Guide and pull rod for a sprung phone jaw, 400,000 a year; two rods carry each jaw.

Take the clamp bar's centre as zero, with the jaw on the plus side. The bar is hollow from -26.5 to +26.5 mm and its end face is at +29. The rod leaves through a 2.3 mm eye in that end. The jaw's inner face moves from +29 (shut) to +51.5 (open), and the jaw, of ABS, takes the last 7 mm of the rod in a 1.97 mm blind hole, where it is set hot and must hold for good.

Inside the bar, a compression spring (2.3 mm bore, 3.2 mm outside) sits round the rod between the plus end wall and the rod's other end. That end slides in a 4.9 mm lane and meets a stop at -3 when the jaw is open.

The spring pushes with 3 to 12 N. The phone is gripped 11.6 mm to one side of the rod. The rod shows when the jaw is open.

A long pin with one large end is what cold heading makes quickly from wire, and at 400,000 a year that decides it. 23MnB4 heads well and can then be hardened; nickel plating keeps the visible part bright.

The shank is 2 mm, free in the 2.3 mm eye and in the spring. The grip's offset bends it with 12 N × 11.6 mm = 139 N mm, or about 177 MPa, which hardened steel takes easily.

Under the head it is 61.5 mm long: 3 to the stop, 51.5 to the open jaw and 7 inside it. Shut, the 1 mm head then just reaches the bar's far wall.

The head is 4.6 mm across. It slides in the 4.9 mm lane and gives the 3.2 mm spring a full seat. Its outer edge is rounded. The other end has a 0.3 mm chamfer to start it in the hole, and a knurl to hold in the jaw. A plain end would hold only by its 0.03 mm of interference, which ABS loses as it creeps, while the spring pulls with up to 12 N. So a cross knurl of 0.5 mm pitch, 2.1 mm over its crests, is rolled on the last 6 mm, up to the chamfer, before the rod is hardened. Its 11 rows of crests stand 0.05 mm proud over half the rod's girth, 3.2 mm, and so bear on 11 × 0.05 × 3.2 = 1.8 mm² of ABS: 12 N presses it with about 7 MPa, and it yields at about 40. The rod is put in at a slant of 3.5°, at which the eye, 2.5 mm long, lets 2.14 mm through; so the knurl still passes through the eye and the spring, and stays inside the jaw.

CAD program (build123d, mm):

```python
"""Rod. Along z from under its head; the tip is knurled."""

from build123d import *

BAR_L = 58
ROD_D = 2
ROD_HEAD_D = 4.6
ROD_HEAD_T = 1
ROD_GRIP = 7
KNURL_D, KNURL_L, KNURL_PITCH = 2.1, 6, 0.5  # over its crests; it passes the bar's eye and the spring, and grips the jaw's 1.97 mm hole
KNURL_ROWS, KNURL_CRESTS = 11, 13  # along the rod, up to the chamfer, and round it
JAW_TRAVEL, STOP_X = 22.5, 3  # 58 to 103 mm between the two jaws' inner faces; shut, each rod's head lies on the bar's far wall
ROD_L = STOP_X + JAW_TRAVEL + BAR_L / 2 + ROD_GRIP
UP = (Align.CENTER, Align.CENTER, Align.MIN)
DOWN = (Align.CENTER, Align.CENTER, Align.MAX)

with BuildPart() as rod:
    Cylinder(ROD_HEAD_D / 2, ROD_HEAD_T, align=DOWN)
    fillet(rod.faces().sort_by(Axis.Z)[0].edges(), 0.3)
    Cylinder(ROD_D / 2, ROD_L, align=UP)
    chamfer(rod.faces().sort_by(Axis.Z)[-1].edges(), 0.3)
    for row in range(KNURL_ROWS):  # the cross knurl; the grooves between its crests are drawn at the shank's diameter
        with BuildSketch(Plane.XY.offset(ROD_L - KNURL_L + row * KNURL_PITCH)):
            Circle(KNURL_D / 2)
            with PolarLocations(KNURL_D / 2, KNURL_CRESTS):
                Rectangle(2 * (KNURL_D - ROD_D), KNURL_PITCH / 2, mode=Mode.SUBTRACT)
        extrude(amount=KNURL_PITCH / 2)

result = rod.part
```
